The tilting wrist of a robot arm hangs between two cheeks. One side is held by a gear unit, the other by a ball bearing, 60 x 78 x 10 mm, already seated in its cheek, and this piece joins the wrist to that bearing. From the floor of a 60 mm recess, 5 mm deep, in the wrist, the bearing lies at 25 to 35 mm outward. The piece has to be put in from outside, through the bearing, and four M5 threads on a 45 mm circle in the recess floor hold it. A 7 mm motor cable passes along the axis. With the arm rolled on its side, 320 N m on the wrist becomes about 2 kN across the bearing, 160 mm from the gear unit. The inner ring is 65 mm outside. Build rate: 24 a year.

The order of assembly shapes this piece. It must slide through the bearing before it reaches the wrist, yet sit tight in the bearing at the end. So the first 23 mm are turned to 59.94 mm, which passes freely and also centres in the recess. Only the last 11.5 mm are 60.01 mm and press into the inner ring.

A collar of 64.8 mm stands outside the bearing and keeps it in. It is smaller than the 65 mm inner ring, so it cannot rub on the outer one.

The bore is 30 mm, ample for the cable. Between bore and outside the wall is 15 mm, and the four 5.5 mm holes run through it with about 4.7 mm of steel on either side.

The 2 kN acts 25 mm from the wrist's face and bends the stub by 50 N m, only about 2.5 MPa. C45, turned and drilled, then blackened, is chosen for a hard-wearing press seat.

The model, in build123d:

```python
"""Wrist stub."""

import math
from collections import namedtuple
from build123d import *

CHEEK = 100
TRUNNION = 65
STUB_CIRCLE, WRIST_BEARING = 45, (60, 78, 10)  # bearing 61812
PRESS = 0.01
SLIP = 0.06
CLEAR = {3: 3.4, 4: 4.5, 5: 5.5, 6: 6.6, 8: 9, 10: 11, 12: 13.5, 16: 17.5, 20: 22}
Bore = namedtuple("Bore", "at along d depth tap thread kind pitch")


def level(z):
    return Pos(0, 0, z)


def ring(circle, count, start=None):
    start = 180 / count if start is None else start
    return [polar(circle / 2, start + 360 * k / count) for k in range(count)]


def polar(radius, angle):
    return radius * math.cos(math.radians(angle)), radius * math.sin(math.radians(angle))


def holes(face, spots, d, depth, kind="drill", tap=0, thread=0, pitch=0):
    """Holes that enter a face; kind is drill, ream, or flat for a counterbore."""
    plane = Plane(face)
    return [Bore(plane.from_local_coords((u, v, 0)), -plane.z_dir, d, depth, tap, thread, kind, pitch) for u, v in spots]


def clear(face, spots, size, depth):
    return holes(face, spots, CLEAR[size], depth)


def drill(bores):
    """Cuts the holes out of the part that is being built; threads stand at their major diameter."""
    cutters = [Solid.make_cylinder(b.d / 2, b.depth, Plane(b.at, z_dir=b.along)) for b in bores if b.depth > b.thread]
    threads = [Solid.make_cylinder(b.tap / 2, b.thread, Plane(b.at, z_dir=b.along)) for b in bores if b.tap]
    for tools in (cutters, threads):
        if tools:
            add(tools, mode=Mode.SUBTRACT)


def outline_of(points, radius=0):
    with BuildSketch() as outline:
        with BuildLine():
            Polyline(*points, close=True)
        make_face()
        if radius:
            fillet(outline.vertices(), radius)
    return outline.sketch


STUB_LONG = CHEEK - TRUNNION
WRIST_STUB_PROFILE = [(15, 0), (28.9, 0), ((WRIST_BEARING[0] - SLIP) / 2, 1), ((WRIST_BEARING[0] - SLIP) / 2, STUB_LONG - 12),
                      ((WRIST_BEARING[0] + PRESS) / 2, STUB_LONG - 11),
                      ((WRIST_BEARING[0] + PRESS) / 2, STUB_LONG + 0.5), (32.4, STUB_LONG + 0.5), (32.4, STUB_LONG + 2.5), (31.9, STUB_LONG + 3), (17, STUB_LONG + 3),
                      (15, STUB_LONG + 1)]  # its collar keeps the bearing in
WRIST_STUB_HOLES = clear(level(STUB_LONG + 3), ring(STUB_CIRCLE, 4), 5, STUB_LONG + 3)
profile = WRIST_STUB_PROFILE
bores = WRIST_STUB_HOLES

with BuildPart() as part:
    with BuildSketch(Plane.XZ):
        add(outline_of(profile))
    revolve(axis=Axis.Z)
    drill(bores)

result = part.part
```
